- Carries a dome lidar above the front of a cleaning robot and takes its heat away.
- Datum: centre of the cable hole in the foot, on the shelf that the part stands on. The shelf is 58 mm wide; a cowl's notch round it leaves 64 mm.
- Two M4 screws hold the foot, 17 mm to each side of the datum. They go in from above with a 21 × 48 mm plate under their heads.
- The lidar's axis passes 50 mm ahead of the datum at 64 mm height, its top leaning 18 degrees to the rear. The dome hangs below. A 56 mm flange bears upward on the part; the 44 mm body rises 41 mm above the flange.
- A separate metal cap closes the top, 42 mm above the flange along that axis, and the upper back, down to 73 mm above the datum. Two screws draw cap and lidar together, with a 1 mm thermal pad between them.
- 8 W of heat; at most 30 K above the air, cap included.
- The lidar's 5 mm cable runs hidden.
- 1,500 a year.

Heat decides the material: 8 W at a rise of 30 K needs 0.027 m² of surface at 10 W/m²K, and mast and cap together offer about 0.03 m² if the metal conducts. So it is a hollow A356 casting with a 3 mm wall, painted.

A permanent mould suits 1,500 a year. The piece is cast head down round a core of bonded sand, which is shaken out through the opening that the cap later closes. A steel core would want about 2 degrees of draft: the sides spread 2.6 degrees each toward the head, but the neck's front and back only 0.9. The same opening lets in the cable, the plate and the two foot screws.

The foot is 58 mm wide, like the shelf, and 30 mm deep. From it the neck rises and the head reaches forward over the lidar, with an 8 mm radius in the throat.

The hole in the head's underside is 47 to 48 mm across. The tilted 44 mm body passes it, and the 56 mm flange still bears on 3 to 4 mm all round. The 4.5 mm screw holes and the 14 mm cable hole are drilled in a jig.

The model, in CadQuery:

```python
"""Mast, in the robot's frame: the brief's datum lies at (-217, 0, 877), the front is at -x, and z points up."""

import math
import cadquery as cq

SHELL_WALL = 3
MAST_TILT = 18
MAST_HEAD = cq.Plane((-267, 0, 941), (math.cos(math.radians(MAST_TILT)), 0, -math.sin(math.radians(MAST_TILT))),
                     (math.sin(math.radians(MAST_TILT)), 0, math.cos(math.radians(MAST_TILT))))  # underside of the head, at the lidar
MAST_FRONT, MAST_BACK, MAST_HALF, MAST_HEAD_H, MAST_Z = -232, -202, 29, 42, 877
MAST_BLEND, THROAT_BLEND, CAP_FOOT = 20, 8, 950  # the cap runs over the blend into the mast's back, down to CAP_FOOT
CLEAR = {3: 3.4, 4: 4.5, 5: 5.5, 6: 6.6, 8: 9}
MAST_SCREW = (-217, 17)
MAST_CABLE = (MAST_SCREW[0], 0)
LEAD_HOLE = 14
SIDES = (-1, 1)


def both(points):
    """The points and their mirror images across the centre plane."""
    return [(x, s * y) for s in SIDES for x, y in points]


def crystal(faces, inset=0):
    """The convex solid behind faces given as (point, outward normal), each moved in by inset."""
    solid = cq.Workplane("XY", origin=(0, 0, 500)).box(3000, 3000, 3000)
    for point, normal in faces:
        outside = cq.Workplane(cq.Plane(point, normal=normal)).workplane(offset=-inset).rect(9000, 9000).extrude(9000)
        solid = solid.cut(outside)
    return solid


def mast_back():
    return (MAST_BACK, 0, MAST_Z), (1, 0, -0.015)


def blended(faces, radius, inset):
    """All that lies behind two faces which meet in an edge along y, with that edge rounded."""
    edge = cq.selectors.NearestToPointSelector(MAST_HEAD.origin.toTuple())
    return crystal(faces, inset).edges(edge).fillet(radius - inset)


def mast_outline(inset=0):
    faces = [
        *(((0, s * MAST_HALF, MAST_Z), (0, s, -0.045)) for s in SIDES),
        ((0, 0, MAST_Z), (0, 0, -1)),
        ((0, 0, 1030), (0, 0, 1)),
        mast_back(),
        ((-299, 0, 951), (-1, 0, -0.14)),
    ]
    return (
        crystal(faces, inset)
        .faces("<X").edges("not |Y").fillet(16 - inset)
        .faces(">X").edges("not |Y").fillet(4 - inset)
    )


def mast_shape(inset=0):
    throat = [(MAST_HEAD.origin, MAST_HEAD.zDir), ((MAST_FRONT, 0, MAST_Z), (1, 0, 0.015))]
    return mast_outline(inset).cut(blended(throat, THROAT_BLEND, -inset))


def mast_roof(inset=0):
    top = MAST_HEAD.toWorldCoords((0, 0, MAST_HEAD_H + SHELL_WALL))
    return blended([(top, MAST_HEAD.zDir), mast_back()], MAST_BLEND, inset)


def cap_room():
    """All that lies above the seam between the mast and its cap."""
    room = cq.Workplane("XY", origin=(-250, 0, CAP_FOOT)).box(300, 200, 150, centered=(True, True, False))
    return room.cut(mast_roof(SHELL_WALL))


def mast_casting():
    lidar = cq.Solid.makeCone(47 / 2, 48 / 2, 30, MAST_HEAD.origin - cq.Vector(0, 0, 15), cq.Vector(0, 0, 1))
    return (
        mast_shape()
        .cut(mast_shape(SHELL_WALL))
        .cut(cap_room())
        .cut(cq.Workplane(obj=lidar))  # for the lidar
    )


def mast_holes():
    floor = cq.Workplane("XY", origin=(0, 0, MAST_Z - 1))
    screws = floor.pushPoints(both([MAST_SCREW])).circle(CLEAR[4] / 2).extrude(SHELL_WALL + 2)
    cable = floor.pushPoints([MAST_CABLE]).circle(LEAD_HOLE / 2).extrude(SHELL_WALL + 2)
    return screws, cable


mast = mast_casting()
for holes in mast_holes():
    mast = mast.cut(holes)

result = mast
```
